The tail end of a small servo motor needs a cover that holds the rotor's second bearing and carries the encoder. Datum: the motor housing's end face, on the axis.

- Housing: 90 mm outside, bore 76.05 mm, four M3 threads on an 82.6 mm circle at −25, 65, 155 and 245 degrees. Their screws come from a cap that closes over this part.
- Bearing 6001 (12 x 28 x 8), from 7 mm inside the face to 1 mm outside it. Its outer ring must be free to slide.
- A wave washer, 27.6 mm across and 1.4 mm high when fitted, presses on that ring with 40 N.
- Encoder outside: two M3 screws on a 44 mm circle at 36 and 216 degrees. It must grip 10 mm of the shaft's 8 mm end, which reaches 18 mm past the face; its hub begins 1 mm above its base.
- Encoder leads pass 29 mm off the axis, at −57 degrees.
- 2,080 rpm; 120 a year.

The bearing must be centred on the housing's bore, so the part is a turned disc with the spigot and the bearing seat on one axis. Aluminium 6061-T6 is enough for the light rotor.

The spigot is 76 mm across and 7 mm deep, with 0.05 mm of play in the housing. The bearing's pocket is 28.02 mm, so the ring slides and the washer can take up the shaft's growth with heat. The pocket ends 2.4 mm past the face: 1 mm for the bearing and 1.4 for the washer. A lip with a 22 mm hole closes it, which backs the washer and lets the shaft through.

The rim is 92 mm across and 6 mm thick. The encoder stands on it, with 11 mm of shaft inside its hub. Four 3.4 mm holes let the cap's screws clamp the disc to the housing, and a 6.6 mm hole passes the leads.

CAD program (CadQuery, mm):

```python
"""Wrist shield."""

import math
import cadquery as cq

CLEAR = {3: 3.4, 4: 4.5, 5: 5.5, 6: 6.6, 8: 9, 10: 11, 12: 13.5}  # ISO 273 medium
SNUG = 0.01  # on the radius: a bearing ring that slides onto its seat


def polar(r, angle):
    return (r * math.cos(math.radians(angle)), r * math.sin(math.radians(angle)))


def circle_of(count, pcd, start=0):
    return [polar(pcd / 2, start + 360 * k / count) for k in range(count)]


B6001 = (12, 28, 8)
WAVE_28 = (27.6, 23, 0.3, 1.4)
ENCODER_SCREWS = circle_of(2, 44, 36)
WRIST_LEADS = -70
WRIST_MOTOR_R = 45
WRIST_SHIELD_T = 6
WRIST_PLUG_SPREAD = 13
WRIST_SHIELD_SECTION = [(B6001[1] / 2 + SNUG, -7), (38, -7), (38, 0), (WRIST_MOTOR_R + 1, 0), (WRIST_MOTOR_R + 1, WRIST_SHIELD_T),
                        (11, WRIST_SHIELD_T), (11, 1 + WAVE_28[3]), (B6001[1] / 2 + SNUG, 1 + WAVE_28[3])]
WRIST_CAP_SCREWS = circle_of(4, 82.6, WRIST_LEADS + 45)


shield = (
    cq.Workplane("XZ")
    .polyline(WRIST_SHIELD_SECTION)
    .close()
    .revolve(360, (0, 0), (0, 1))
    .faces("<Z")
    .edges("%CIRCLE")
    .chamfer(0.5)
    .edges("%CIRCLE")
    .edges(cq.selectors.RadiusNthSelector(-1))
    .chamfer(0.5)
)

shield = (
    shield.faces(">Z")
    .workplane(origin=(0, 0, 0))
    .pushPoints(WRIST_CAP_SCREWS)
    .hole(CLEAR[3])
    .pushPoints(ENCODER_SCREWS)
    .hole(3)
    .pushPoints([polar(29, WRIST_LEADS + WRIST_PLUG_SPREAD)])
    .hole(6.6)
)

result = shield
```
